This is the upper housing of a household floor robot. The datum is the floor under the robot's centre, with the nose toward −y. The housing sits on a chassis rim of radius 156.5 at z 20.5. Six 2.9 mm screws come up through posts at (±66.5, −114.5), z 65.4, and at (±144.5, 23) and (±72, 118), z 54. Over the front half a bumper, its top at z 68, slides 4 mm aft. A lid 3 mm thick, a 224 mm disc cut off at y ±95, lies flush at z 75 on 3 mm pins at (±48, 103, 70.5). It uncovers a bin well at x ±67, y −22 to 50. Two magnets, 8 by 2, at (0, −72) keep the lid shut, and caps under its pins are screwed on at (±36.8, 109.5) and (±59.2, 109.5), z 64.5. An 18 mm button sits at (0, −132), over a circuit board screwed on at (±16, −132), z 62.6. A switch panel 43 wide faces 30° from +x, z 20.5 to 45.5. Tyres 18 wide at x ±115 reach z 66, and rise if someone leans on the robot. Chassis walls up to z 69 stand round each tyre and its gear case, x 77 to 127 and y −41 to 37. About 7 l/s of air leaves behind a wall at y 140. We need 100,000 a year.

One ABS moulding with a 2.5 mm wall joins all these neighbours, and at this volume its large mould is justified. The side wall is left open where the bumper moves. The front screws enter 6 mm sleeves, on which the bumper's tabs can slide.

The lid lies in a recess 3 deep, with a gap of 0.4 mm in front, 0.8 at the sides and 1.2 behind. A dish 34 wide and 10 deep at its front edge lets a fingertip get under it. The hinge pins enter their saddles from below, so they need no side action.

The air leaves through 21 upright slots, 2.6 by 30, about 1,600 mm² in all. At 7 l/s that is 4.4 m/s. All of them point along y, so one slide forms them.

Over each tyre two ribs end at z 67.5. A leaning person's weight goes into them after 1.5 mm of tyre movement, and not through the wheel's pivots. Short radial ribs stiffen the deck round the lid.

CAD program (build123d, mm):

```python
"""Top shell."""

import math
from functools import cache
from build123d import *

WALL, THIN = 2.5, 1.6
DRAFT, RIB_DRAFT = 1.0, 0.6
PLAY = 0.3
SIDES = (1, -1)  # left, right
TINY, SMALL, MEDIUM, LARGE = 2.0, 2.2, 2.6, 2.9  # tapping screws
PILOT = {TINY: 1.5, SMALL: 1.7, MEDIUM: 2.05, LARGE: 2.3}
BOSS = {TINY: 4.2, SMALL: 4.6, MEDIUM: 5.3, LARGE: 5.9}


def pair(*points):
    """Each point on the left, and its twin on the right."""
    return [(s * x, y) for s in SIDES for x, y in points]


def lean(height, angle=RIB_DRAFT):
    return height * math.tan(math.radians(angle))


BUMPER_R, BODY_R, DECK_R = 160, 156.5, 147.5
HEIGHT, SHOULDER_Z = 75, 68
LEDGE_Z = 18
PLATE_Z = LEDGE_Z + WALL
STEP_Y = 9
FRONT_WELLS, SIDE_WELLS = pair((66.5, -114.5)), pair((144.5, 23))
REAR_WELLS = pair((72, 118))
FRONT_TOWER_Z = SHOULDER_Z - WALL - 0.1
TOWER_Z = 54
TRACK, TYRE_R, TYRE_W = 230, 33, 18
PIVOT_Z = 42
WHEEL_WELL, WHEEL_WELL_Z, RIB = (77.2, 126.9, -40.9, 37.4), 69, 1.2
ARM_GAP, TYRE_STOP_Z = (113.6, -26), 2 * TYRE_R + 1.5  # the chassis wall round the wheel is open at its front corner, to here, for the wheel's arm
EDGE_R = 5
SLEEVE_BOSS_D = 6
TAB_D = 19
LID_R = 112
LID_Y = 95
LID_T = 3
DISH, DISH_DEEP = (-17, 17, -LID_Y - 20, -LID_Y + 12), 10
HINGE_X, HINGE_Y, HINGE_Z, HINGE_D, HINGE_L = 48, 103, 70.5, 3, 28
KNUCKLE_W = 16
KNUCKLE_Y = LID_Y - 14
HINGE_CAP_Z = 64.5
HINGE_HOLES = pair((11.2, 6.5))
HINGE_SCREWS = pair(*[(HINGE_X + x, HINGE_Y + y) for x, y in HINGE_HOLES])
CATCH, CATCH_D, CATCH_T, CATCH_Z = (0, -72), 8, 2, HEIGHT - LID_T - 0.5  # the magnets meet at CATCH_Z
BUTTON = (0, -132)
BUTTON_D = 18
BUTTON_BOARD_Z = 61
BUTTON_SCREWS = pair((16, -132))
VENTS, VENT_PITCH, VENT_W, VENT_Z = 21, 4.6, 2.6, (31, 61)
PANEL_ANGLE = 30
PANEL_R = 146
PANEL_H = 25
HOOD_W = 43
BIN_WELL, BIN_WELL_Z = (-67, 67, -22, 50), 69
FAN = (0, 96)
OUTLET = (4, 30, 44)
BAFFLE_Y, BAFFLE_Z = FAN[1] + OUTLET[2], 64
BOARD_T = 1.6
BASE = (Align.CENTER, Align.CENTER, Align.MIN)
CUT = Mode.SUBTRACT


def rect(x0, x1, y0, y1, r=0, grow=0):
    with BuildSketch() as s:
        with Locations(((x0 + x1) / 2, (y0 + y1) / 2)):
            w, h = abs(x1 - x0) + 2 * grow, abs(y1 - y0) + 2 * grow
            RectangleRounded(w, h, r + grow) if r and r + grow > 0 else Rectangle(w, h)
    return s.sketch


def centred(w, h, r=0, at=(0, 0)):
    return rect(at[0] - w / 2, at[0] + w / 2, at[1] - h / 2, at[1] + h / 2, r)


def discs(points, d):
    with BuildSketch() as s:
        with Locations(*points):
            Circle(d / 2)
    return s.sketch


def outline(*points):
    with BuildSketch() as s:
        Polygon(*points, align=None)
    face = s.sketch.face()
    return Sketch([face if face.normal_at().Z > 0 else -face])


def twins(sketch):
    """A sketch on the left, and its mirror image on the right."""
    with BuildSketch() as s:
        add(sketch)
        mirror(about=Plane.YZ)
    return s.sketch


def slab(sketch, z0, z1, mode=Mode.ADD):
    """A straight extrusion from z0 to z1."""
    return extrude(Pos(0, 0, min(z0, z1)) * sketch, amount=abs(z1 - z0), dir=(0, 0, 1), mode=mode)


def block(sketch, z0, z1, angle=RIB_DRAFT, mode=Mode.ADD):
    """A drafted extrusion: the sketch holds at z0, and grows toward z1 (or shrinks, at a negative angle)."""
    neutral = Plane((0, 0, z0), z_dir=(0, 0, z0 - z1))
    solids = [s.draft([f for f in s.faces() if abs(f.normal_at().Z) < 1e-6], neutral, angle) for s in slab(sketch, z0, z1, Mode.PRIVATE).solids()]
    return add(solids, mode=mode)


def posts(points, d, z0, z1, angle=RIB_DRAFT, mode=Mode.ADD):
    """Drafted round posts, d across at z0."""
    radii = (d / 2, d / 2 + lean(abs(z1 - z0), angle))[:: 1 if z1 > z0 else -1]
    with Locations(*[(x, y, min(z0, z1)) for x, y in points]):
        Cone(*radii, abs(z1 - z0), align=BASE, mode=mode)


def rods(points, d, z0, z1, mode=Mode.ADD):
    with Locations(*[(x, y, min(z0, z1)) for x, y in points]):
        Cylinder(d / 2, abs(z1 - z0), align=BASE, mode=mode)


def holes(points, d, z0, z1, lead=0):
    """Plain holes from z0, where they may have a lead-in, to z1."""
    rods(points, d, z0, z1, CUT)
    if lead:
        posts(points, d, z0 + math.copysign(lead, z1 - z0), z0, 45, CUT)


def pilots(points, size, z0, z1):
    """Drafted pilot holes for tapping screws, each with a lead-in at z0."""
    mouth = PILOT[size] + 0.05
    posts(points, mouth, z0, z1, -0.55, CUT)
    posts(points, mouth - 0.2, z0 + math.copysign(0.4, z1 - z0), z0, 45, CUT)


def across(sketch, x0, x1, mode=Mode.ADD):
    """A sketch of (y, z), extruded along x."""
    return extrude(Plane.YZ.offset(min(x0, x1)) * sketch, amount=abs(x1 - x0), dir=(1, 0, 0), mode=mode)


def along(sketch, y0, y1, mode=Mode.ADD):
    """A sketch of (x, z), extruded along y."""
    return extrude(Plane.XZ.offset(-min(y0, y1)) * sketch, amount=abs(y1 - y0), dir=(0, 1, 0), mode=mode)


PANEL_TURN = Rot(0, 0, PANEL_ANGLE - 90)  # brings +y to the side panel


def wheel_well():
    """The wall round a wheel and its gear case."""
    return rect(*WHEEL_WELL, 1, RIB) - rect(*WHEEL_WELL, 1)


def baffle():
    """The wall across the tail, behind which the blower's air spreads to the vents."""
    return rect(-BODY_R, BODY_R, BAFFLE_Y - RIB, BAFFLE_Y)


@cache
def drum(radius, z0, z1, edge, t=0):
    """A drafted drum with a rounded top edge, less a skin t thick; it is open below z0."""
    low = z0 - bool(t)
    with BuildPart() as p:
        posts([(0, 0)], 2 * (radius - t + lean(z0 - low)), low, z1 - t, -RIB_DRAFT)
        fillet(p.edges().sort_by(Axis.Z)[-1], edge - t)
    return p.part


def ahead_of(y, z, way=1):
    """All that lies ahead of a drafted plane through (y, z); behind it, if way is -1."""
    far, tilt = 2 * BUMPER_R, lean(HEIGHT + 10, DRAFT)
    with BuildPart() as p:
        across(outline((y + way * tilt, z - HEIGHT - 10), (y - way * tilt, z + HEIGHT + 10), (-way * far, z + HEIGHT + 10), (-way * far, z - HEIGHT - 10)), -far, far)
    return p.part


def lid_plan(grow=0):
    with BuildSketch() as s:
        add(discs([(0, 0)], 2 * (LID_R + grow)) & centred(2 * BODY_R, 2 * (LID_Y + grow)))
        fillet(s.vertices().filter_by(lambda v: abs(v.Y) > LID_Y - 1), 6 + grow)
    return s.sketch


@cache
def shell_body(t=0):
    """The top shell's outside, less a skin t thick."""
    with BuildPart() as p:
        add(drum(BODY_R, PLATE_Z, SHOULDER_Z, EDGE_R, t))
        block(rect(-2 * BODY_R, 2 * BODY_R, -2 * BODY_R, STEP_Y + t), PLATE_Z - 2, HEIGHT, RIB_DRAFT, CUT)
        add(drum(DECK_R, PLATE_Z, HEIGHT, EDGE_R - 1, t))
        slab(Pos(0, 0.4) * lid_plan(0.8 + t), HEIGHT - LID_T - t, HEIGHT, CUT)
        block(rect(*DISH, 8, t), HEIGHT - DISH_DEEP - t, HEIGHT, DRAFT, CUT)  # a fingertip gets under the lid here
    return p.part


def shell_front():
    """Where the top shell is open to the bumper."""
    with BuildPart() as p:
        add(ahead_of(-12, PLATE_Z))
        slab(centred(5 * BUMPER_R, 5 * BUMPER_R), SHOULDER_Z + 0.4, 3 * HEIGHT, CUT)
        slab(rect(*DISH, 0, WALL + 2), HEIGHT - DISH_DEEP - 2 * WALL, HEIGHT, CUT)  # the finger dish hangs lower
    return p.part


def panel_notch():
    with BuildPart() as p:
        block(PANEL_TURN * rect(-HOOD_W / 2 - 0.2, HOOD_W / 2 + 0.2, PANEL_R, BODY_R + 4), PLATE_Z + PANEL_H + 0.1, PLATE_Z - 1, DRAFT)
    return p.part


def vent_slots():
    with BuildSketch() as s:
        with Locations((0, sum(VENT_Z) / 2)), GridLocations(VENT_PITCH, 0, VENTS, 1):
            SlotOverall(VENT_Z[1] - VENT_Z[0], VENT_W, rotation=90)
    return s.sketch


ceiling, recess = HEIGHT - WALL, HEIGHT - LID_T
with BuildPart() as p:
    # bosses, the collar over the bin well, and ribs
    posts(SIDE_WELLS + REAR_WELLS, BOSS[LARGE], TOWER_Z, HEIGHT)
    rods(FRONT_WELLS, SLEEVE_BOSS_D, FRONT_TOWER_Z, SHOULDER_Z + PLAY)
    posts(FRONT_WELLS, SLEEVE_BOSS_D + 2.6, SHOULDER_Z + PLAY, HEIGHT)
    block(twins(centred(TAB_D - 2, RIB, at=FRONT_WELLS[0])), SHOULDER_Z + PLAY, HEIGHT)
    posts(BUTTON_SCREWS, BOSS[SMALL], BUTTON_BOARD_Z + BOARD_T, HEIGHT)
    posts(HINGE_SCREWS, BOSS[SMALL], HINGE_CAP_Z, HEIGHT)
    block(twins(rect(HINGE_X - HINGE_L / 2 + PLAY, HINGE_X + HINGE_L / 2 - PLAY, LID_Y + 3, HINGE_Y + 3.6)), HINGE_Z - 3, HEIGHT)  # saddles of the hinge pins
    rods([CATCH], CATCH_D + 3, CATCH_Z - CATCH_T - THIN, HEIGHT)
    slab(rect(*BIN_WELL, 5, 3.6), BIN_WELL_Z + 0.1, HEIGHT)
    # rims on the wheel wells and the baffle, and a splash guard ahead of each tyre
    block(twins(wheel_well()), WHEEL_WELL_Z + 0.1, HEIGHT)
    block(baffle(), BAFFLE_Z + 0.1, HEIGHT)
    block(twins(rect(TRACK / 2 - TYRE_W / 2, ARM_GAP[0] - 0.6, WHEEL_WELL[2] - RIB, WHEEL_WELL[2])), PIVOT_Z + 8, HEIGHT, 0.55)
    # under a foot the tyres come up against these ribs, which spares the pivots
    block(twins(Sketch() + [centred(TYRE_W, RIB, at=(TRACK / 2, y)) for y in (-2.5, 2.5)]), TYRE_STOP_Z, HEIGHT)
    with BuildSketch(mode=Mode.PRIVATE) as ribs:
        with PolarLocations((LID_R + DECK_R) / 2 + 0.5, 12, 15):
            Rectangle(DECK_R - LID_R - 2, 1.2)
    slab(ribs.sketch, ceiling - 2.6, HEIGHT)
    add(shell_body(WALL / 2), mode=Mode.INTERSECT)
    add(shell_body() - shell_body(WALL) - shell_front())
    # openings
    slab(rect(*BIN_WELL, 5, 0.6), BIN_WELL_Z, HEIGHT, CUT)
    holes([BUTTON], BUTTON_D + 0.4, HEIGHT, ceiling - 1, 0.4)
    knuckles = rect(HINGE_X - KNUCKLE_W / 2 - PLAY, HINGE_X + KNUCKLE_W / 2 + PLAY, KNUCKLE_Y - 0.5, HINGE_Y + 5.3)
    block(twins(knuckles), HEIGHT, HINGE_Z - 4, DRAFT, CUT)
    block(twins(centred(HINGE_L + 1, HINGE_D + 0.1, at=(HINGE_X, HINGE_Y))), HINGE_Z + HINGE_D / 2 + 0.05, HINGE_Z - 4, DRAFT, CUT)
    holes([CATCH], CATCH_D + 0.1, recess, CATCH_Z - CATCH_T - 0.05)
    add(panel_notch(), mode=CUT)
    along(vent_slots(), BAFFLE_Y + 2, BUMPER_R, CUT)
    # pilot holes
    pilots(FRONT_WELLS, LARGE, FRONT_TOWER_Z, ceiling + 1)
    pilots(REAR_WELLS, LARGE, TOWER_Z, ceiling - 1)
    pilots(SIDE_WELLS, LARGE, TOWER_Z, SHOULDER_Z - 1.4)
    pilots(BUTTON_SCREWS, SMALL, BUTTON_BOARD_Z + BOARD_T, ceiling)
    pilots(HINGE_SCREWS, SMALL, HINGE_CAP_Z, ceiling)

result = p.part
```
